- Closes the underside of a spray atomizer, holds its motor and leads the liquid onto the spinning disc.
- Datum: centre of the top face; z up.
- Motor, above: centring pilot 10 mm across and 2 deep, two M3 screws at y ±14, shaft 6 mm.
- Housing, above: 54 mm across, with four 3.5 mm screws from below at (±22, ±22).
- Shaft seal: 6 x 12 x 4 mm.
- Valve: its stem, M8 x 1, comes in along x at z -7.5 and reaches from x 34 to x 18. Its bore is 5.6 mm.
- Disc, below: hub 10 mm across up to z -21. Its well is open to a radius of 17 mm, with a rim at z -23.4.
- 8 litres a minute of crop chemicals at up to 1 bar; disc speed up to 15,000 rpm.
- 40,000 a year.

Liquid must reach the disc's well and never the motor. That calls for a passage on one side, a seal in the middle and a material that stands up to crop chemicals: glass-filled polypropylene, injection moulded.

A side core forms the passage, which is then tapped M8 x 1 for the valve's stem. It ends 14 mm from the axis, in a chute that opens downward inside the well's 17 mm radius. Through the stem's 5.6 mm bore, 8 litres a minute flows at 5.4 m/s.

Round the shaft a collar reaches down to z -12. It holds the seal in its lower end and stands between seal and stream. Above the seal its bore narrows and centres the motor's pilot.

The plate itself is 3 mm thick. An outer skirt runs down to z -19, which leaves 4.4 mm to the disc's rim and shields the falling liquid from the side. Ears on the diagonals take the housing's screws.

The chute turns the stream down into the well. From an open passage it would shoot level across 4.6 mm to the collar at 5.4 m/s, and what splashed aside would run down the skirt and fall 7 mm outside the well. So the chute is walled all round and open only below, from x 9 to x 14 and 8 mm wide, which is 1.6 times the area of the stem's bore. Its inner wall stays 7 mm from the axis, so that the seal, of 6 mm radius, goes in past it.

The chute reaches down to z -19, like the skirt. What rebounds straight back from the stream's lower edge, at z -10.3, and just clears the outer lip moves out 5 mm in 8.7 mm of fall, and 2.5 mm more in the last 4.4 mm. It passes the disc's rim at x 16.5, inside the well. From a chute that ended with the block round the passage, at z -14, it would pass at x 26. The mould's lower half forms the chute, and the side core ends against it.

The part in CadQuery (millimetres):

```python
"""Feed plate."""

import math
import cadquery as cq

DRAFT = 1
RIB_DRAFT = 0.6
CLEAR = {3: 3.4, 4: 4.5, 5: 5.5, 6: 6.6, 8: 8.4}
ATOMIZER_D = 54
FEED_SCREWS, SMALL_MOTOR_SCREWS = [(x, y) for x in (-22, 22) for y in (-22, 22)], [(0, -14), (0, 14)]
PORT_Z = -7.5
PORT_D = 8
PORT_END = 33
PORT_THREAD = 17.5
CHUTE_X = 11.5
CHUTE_L = 5
CHUTE_W = 8
CHUTE_END = -19


def slope(degrees):
    return math.tan(math.radians(degrees))


def oblong(w, h, r):
    return cq.Sketch().rect(w, h).vertices().fillet(r)


def belt(workplane, circles):
    """The outline drawn tight round circles (x, y, r), which are listed anticlockwise."""
    runs = []
    for (x0, y0, r0), (x1, y1, r1) in zip(circles, circles[1:] + circles[:1]):
        a = math.atan2(y1 - y0, x1 - x0) - math.acos((r0 - r1) / math.hypot(x1 - x0, y1 - y0))
        u, v = math.cos(a), math.sin(a)
        runs.append(((x0 + r0 * u, y0 + r0 * v), (x1 + r1 * u, y1 + r1 * v)))
    outline = workplane.moveTo(*runs[0][0])
    for (_, b), (c, _) in zip(runs, runs[1:] + runs[:1]):
        outline = outline.lineTo(*b).tangentArcPoint(c, relative=False)
    return outline.close()


def port_bore(profile):
    """Revolves a profile of (x, radius) about the port's axis."""
    return (
        cq.Workplane("XZ", origin=(0, 0, PORT_Z))
        .polyline(profile)
        .close()
        .revolve(360, (0, 0, 0), (1, 0, 0))
    )


def tapped(d, pitch, depth, mouth):
    """A blind thread that goes in from the port's mouth, drilled three pitches deeper."""
    r, end = (d - pitch) / 2, depth + 3 * pitch
    return port_bore([
        (mouth, 0),
        (mouth, d / 2),
        (mouth - depth, d / 2),
        (mouth - depth, r),
        (mouth - end, r),
        (mouth - end - r / slope(59), 0),
    ])


def feed_plate_moulding():
    """Carries the atomizer's motor and seal, and leads the liquid in over the disc's well."""
    r = ATOMIZER_D / 2
    piece = (
        cq.Workplane("XZ")
        .polyline([
            (5.05, 0), (r, 0), (r - 0.3, -19), (r - 2.6, -19), (r - 3, -3),
            (8.6, -3), (8.3, -12), (6.04, -12), (6, -8), (4.96, -8),
        ])
        .close()
        .revolve(360, (0, 0, 0), (0, 1, 0))
        .edges("%CIRCLE")
        .filter(lambda e: abs(e.radius() - (r - 3)) < 0.01)
        .fillet(1)
    )

    # Screw bosses, each on a web that widens toward the plate
    for x, y in FEED_SCREWS:
        share = (r - 6) / math.hypot(x, y)
        ear = belt(cq.Workplane("XY"), [(x, y, 4.5), (share * x, share * y, 8.5)])
        piece = piece.union(ear.extrude(-3, taper=DRAFT))

    port = belt(
        cq.Workplane("YZ", origin=(10, 0, 0)),
        [(0, PORT_Z, 6.6), (6, 1.5, 1), (-6, 1.5, 1)],
    ).extrude(PORT_END + 1 - 10)
    port_limits = (
        cq.Workplane("XY", origin=((PORT_END + 13) / 2, 0, 0))
        .rect(PORT_END - 13, 30)
        .extrude(-20, taper=RIB_DRAFT)
    )
    piece = piece.union(port.intersect(port_limits))

    chute = (
        cq.Workplane("XY", origin=(CHUTE_X, 0, -1))
        .placeSketch(oblong(CHUTE_L + 4, CHUTE_W + 4, 2.5))
        .extrude(CHUTE_END + 1, taper=RIB_DRAFT)
    )
    piece = piece.union(chute)

    piece = piece.cut(port_bore([(11, 0), (11, 3.25), (PORT_END + 1, 3.5), (PORT_END + 1, 0)]))

    # turns the stream down into the well
    chute_pocket = (
        cq.Workplane("XY", origin=(CHUTE_X, 0, CHUTE_END))
        .placeSketch(oblong(CHUTE_L, CHUTE_W, 1))
        .extrude(-3 - CHUTE_END, taper=RIB_DRAFT)
    )
    piece = piece.cut(chute_pocket)

    motor_holes = cq.Workplane("XY").pushPoints(SMALL_MOTOR_SCREWS).circle(CLEAR[3] / 2).extrude(-3)
    feed_holes = cq.Workplane("XY").pushPoints(FEED_SCREWS).circle((CLEAR[3] + 0.4) / 2).extrude(-3)
    return piece.cut(motor_holes).cut(feed_holes)


result = feed_plate_moulding().cut(tapped(PORT_D, 1, PORT_THREAD, PORT_END + 1))
```
